Two taper roller bearings 32008 (40 x 68 x 19) sit back to back in each link pivot of a robot. This part goes between their inner rings and sets their preload.

Between the outer rings lies another spacer, 10 long with a bore of 60. With the rings seated, the gap between the inner rings is 10 nominal. Each part is matched to its own pair and finished 0.02 under the measured gap. The pin is 40.012. Anything that touches an inner ring may be no larger than 46 across, or it fouls the cage.

The pin goes in last, through both bearings, and nobody can reach inside to line the part up. An end washer then clamps the stack with up to 30 kN. Four pivots in each robot make 1,200 a year.

Preload here is a matter of hundredths, so the ends must be flat, parallel and hard to crush. I use 42CrMo4, turned, with both ends ground to suit the pair. The length is 10 nominal.

The ends are 46 across, the most that the cages allow. With a bore of 40.2 and broken edges they have 311 mm² of face, and 30 kN gives 96 MPa. The bore clears the pin by about 0.2, so the bearings alone locate it.

A plain ring would drop inside the pivot before the pin arrives and block it. A collar of 59.4 therefore stands round the middle and rests in the outer spacer's 60 bore, which holds the ring within 0.3 of centre. The collar is only 2 wide and 4 from either end, clear of both cages, and turns freely in the outer spacer. Edges are broken 0.3.

CAD program (build123d, mm):

```python
"""Link inner spacer."""

import math
from collections import namedtuple
from build123d import *

def polar(radius, degrees, centre=(0, 0)):
    return (centre[0] + radius * math.cos(math.radians(degrees)), centre[1] + radius * math.sin(math.radians(degrees)))


def circle_of(radius, count, first=0, centre=(0, 0)):
    return [polar(radius, first + 360 * k / count, centre) for k in range(count)]


def four(u, v, centre=(0, 0)):
    return [(centre[0] + a * u, centre[1] + b * v) for a, b in ((1, 1), (-1, 1), (-1, -1), (1, -1))]


LEAD = 1  # lead-in chamfer
REAM_ROOM = 0.6  # drilled beyond a reamer's tip
PITCH = {3: 0.5, 4: 0.7, 5: 0.8, 6: 1, 8: 1.25, 10: 1.5, 12: 1.75, 16: 2, 20: 2.5}
Bearing = namedtuple("Bearing", "bore od width inner outer corner roller rollers angle lean apex middle")
Pivot = namedtuple("Pivot", "bearing shank seal eye cover_d cover_screw cover_holes end_holes abutment")  # seal: also the least shoulder that clears the cage; abutment: the inner rings' largest, the outer rings' least
LINK_PIVOT = Pivot(Bearing(40, 68, 19, 19, 14.5, 1, 6.6, 22, 13.856, 12.358, -114.304, 126.157), 48, 65, 74, 104, 5, circle_of(44, 8), circle_of(13, 3), (46, 60))  # 32008
BEARING_IN, BEARING_END = 10, 16  # from the eye's two faces to the inner rings
WAYS = {"+X": (1, 0, 0), "-X": (-1, 0, 0), "+Y": (0, 1, 0), "-Y": (0, -1, 0), "+Z": (0, 0, 1), "-Z": (0, 0, -1)}


def point(side, at, uv):
    """uv on the plane square to that axis; u and v are the other two of x, y, z."""
    p = list(uv)
    p.insert("XYZ".index(side[-1]), at)
    return Vector(*p)


def frame(side, at, uv=(0, 0)):
    """A place whose z looks toward that side."""
    return Plane(point(side, at, uv), x_dir=(0, 1, 0) if side[1] == "X" else (1, 0, 0), z_dir=WAYS[side]).location


def across(axis, at):
    return {"X": Plane.YZ.offset(at), "Y": Plane.XZ.offset(-at), "Z": Plane.XY.offset(at)}[axis]


def closed(bends):
    edges = []
    for (a, middle, b), (c, _, _) in zip(bends, bends[1:] + bends[:1]):
        if middle is not None:
            edges.append(Edge.make_three_point_arc(a, middle, b))
        if (c - b).length > 1e-5:
            edges.append(Edge.make_line(b, c))
    return Face(Wire(edges))


def outline(*corners):
    """A face through corners (u, v) or (u, v, radius)."""
    spots, bends = [Vector(c[0], c[1]) for c in corners], []
    for k, p in enumerate(spots):
        r = corners[k][2] if len(corners[k]) > 2 else 0
        a, b = (spots[k - 1] - p).normalized(), (spots[(k + 1) % len(spots)] - p).normalized()
        half = math.radians(a.get_angle(b)) / 2
        bends.append((p + a * (r / math.tan(half)), p + (a + b).normalized() * (r / math.sin(half) - r) if r else None, p + b * (r / math.tan(half))))
    return closed(bends)


def belt(*wheels):
    """The face inside a belt that runs anticlockwise round circles (u, v, radius); a negative radius is a hollow."""
    normals, bends = [], []
    for (u, v, r), (p, q, s) in zip(wheels, wheels[1:] + wheels[:1]):
        normals.append(math.degrees(math.atan2(q - v, p - u) - math.acos((r - s) / math.hypot(p - u, q - v))))
    for k, (u, v, r) in enumerate(wheels):
        a = normals[k - 1]
        turn = (normals[k] - a) % 360 - (360 if r < 0 else 0)
        bends.append(tuple(Vector(*polar(r, a + turn * f, (u, v))) for f in (0, 0.5, 1)))
    return closed(bends)


def oblong(w, h, r, centre=(0, 0)):
    return outline(*[(*p, r) for p in four(w / 2, h / 2, centre)])


def turned(*profile, at=Location(), mode=Mode.ADD):
    """Revolves corners (r, z) or (r, z, radius) about the z of a place."""
    add(at * Solid.revolve(Plane.XZ * outline(*profile), 360, Axis.Z), mode=mode)


Seat = namedtuple("Seat", "side centre d top floor open fit", defaults=(0, False))  # open: the diameter that is already free; fit: H7, with a chamfered "mouth", or the "lead" alone
Pad = namedtuple("Pad", "side centre w h top floor")
Slot = namedtuple("Slot", "side points top floor")  # 20 wide, from one point to the other
Holes = namedtuple("Holes", "side at points d depth kind pitch", defaults=("drill", None))  # drill, tap (blind), nut (tapped through), ream, spot (flat floor)


def tap_depths(m, depth, pitch=None):
    """Tap drill, and how deep it goes."""
    pitch = pitch or PITCH[m]
    return round(m - pitch + 0.01, 1), depth + 3 * pitch


def reamer_drill(d):
    return d - (0.3 if d <= 13 else 0.5)


def cutter(cut):
    """What a machined feature takes away."""
    if isinstance(cut, (Pad, Slot)):
        floor = oblong(cut.w, cut.h, 10, cut.centre) if isinstance(cut, Pad) else belt(*[(*p, 10) for p in cut.points])
        return [Solid.extrude(across(cut.side[1], cut.floor) * floor, point(cut.side, cut.top - cut.floor, (0, 0)))]
    if isinstance(cut, Seat):
        r, deep = cut.d / 2, abs(cut.top - cut.floor)
        mouth = [(r, -LEAD), (r + LEAD, 0)] if cut.fit in ("mouth", "lead") else [(r, 0)]
        profile, places = [(0, -deep), *[(r, -deep)] * (cut.fit != "lead"), *mouth, (0, 0)], [frame(cut.side, cut.top, cut.centre)]
    else:
        r, floor = cut.d / 2, [(0, -cut.depth), (cut.d / 2, -cut.depth)]
        if cut.kind == "tap":
            core, drilled = tap_depths(cut.d, cut.depth, cut.pitch)
            floor = [(0, -drilled - 0.3 * core), (core / 2, -drilled), (core / 2, -cut.depth), (r, -cut.depth)]
        elif cut.kind == "ream":
            core, drilled = reamer_drill(cut.d), cut.depth + REAM_ROOM
            floor = [(0, -drilled - 0.3 * core), (core / 2, -drilled), (core / 2, -cut.depth), (r, -cut.depth)]
        elif cut.kind != "spot":
            floor = [(0, -cut.depth - 0.3 * cut.d), (r, -cut.depth)]
        profile, places = [*floor, (r, 0), (0, 0)], [frame(cut.side, cut.at, p) for p in cut.points]
    tool = Solid.revolve(Plane.XZ * outline(*profile), 360, Axis.Z)
    return [tool.moved(place) for place in places]


def machine(cuts):
    """Faces and seats first, then the holes."""
    for holes in (False, True):
        if tools := [tool for cut in cuts if isinstance(cut, Holes) == holes for tool in cutter(cut)]:
            add(tools, mode=Mode.SUBTRACT)


Round = namedtuple("Round", "outside bore cuts edge", defaults=((), (), LEAD))  # outside, bore: steps (diameter, from z, to z); edge: chamfer


def stepped(steps, edge, inside=False):
    """The corners (r, z) of a row of steps, with a chamfer on each sharp edge and a taper up to a press fit."""
    way, corners = -1 if inside else 1, []
    for k, (d, z0, z1) in enumerate(steps):
        r = d / 2
        rise = [way * (r - steps[n][0] / 2) if 0 <= n < len(steps) and steps[n][1 + (n < k)] == z else 9 for n, z in ((k - 1, z0), (k + 1, z1))]
        first, last = [min(edge, up) if up > 0 else 0 for up in rise]
        corners += [(r - way * first, z0), (r, z0 + (2 if 0 < first < 0.2 else first)), (r, z1 - last), (r - way * last, z1)]
    return [p for k, p in enumerate(corners) if k == 0 or math.dist(p, corners[k - 1]) > 1e-6]


def bore_runs(bore):
    """A bore's steps, split where a web closes it."""
    runs = []
    for step in bore:
        runs = runs[:-1] + [runs[-1] + [step]] if runs and runs[-1][-1][2] == step[1] else runs + [[step]]
    return runs


def bore_corners(piece, run):
    corners, ends = stepped(run, piece.edge, True), (piece.outside[0][1], piece.outside[-1][2])
    if run[0][1] > ends[0]:
        corners[:2] = [(run[0][0] / 2, run[0][1])]
    if run[-1][2] < ends[1]:
        corners[-2:] = [(run[-1][0] / 2, run[-1][2])]
    return corners


def revolved(piece):
    """Revolves a turned piece's outside and its bores, and drills it."""
    for corners, mode in [(stepped(piece.outside, piece.edge), Mode.ADD), *[(bore_corners(piece, run), Mode.SUBTRACT) for run in bore_runs(piece.bore)]]:
        turned((0, corners[0][1]), *corners, (0, corners[-1][1]), mode=mode)
    machine(piece.cuts)


def inner_spacer(pivot, collar):
    """Ground to suit its pair of bearings as they sit in the eye, 0.02 under the gap between the inner rings: that is their preload. The collar centres it until the pin is in."""
    wide, d = pivot.eye - BEARING_IN - BEARING_END - 2 * pivot.bearing.inner, pivot.abutment[0]
    low, high = (wide - collar) / 2, (wide + collar) / 2
    return Round([(d, 0, low), (pivot.abutment[1] - 0.6, low, high), (d, high, wide)], [(pivot.bearing.bore + 0.2, 0, wide)], edge=0.3)


LINK_INNER_SPACER = inner_spacer(LINK_PIVOT, 2)
piece = LINK_INNER_SPACER

with BuildPart() as part:
    revolved(piece)

result = part.part
```
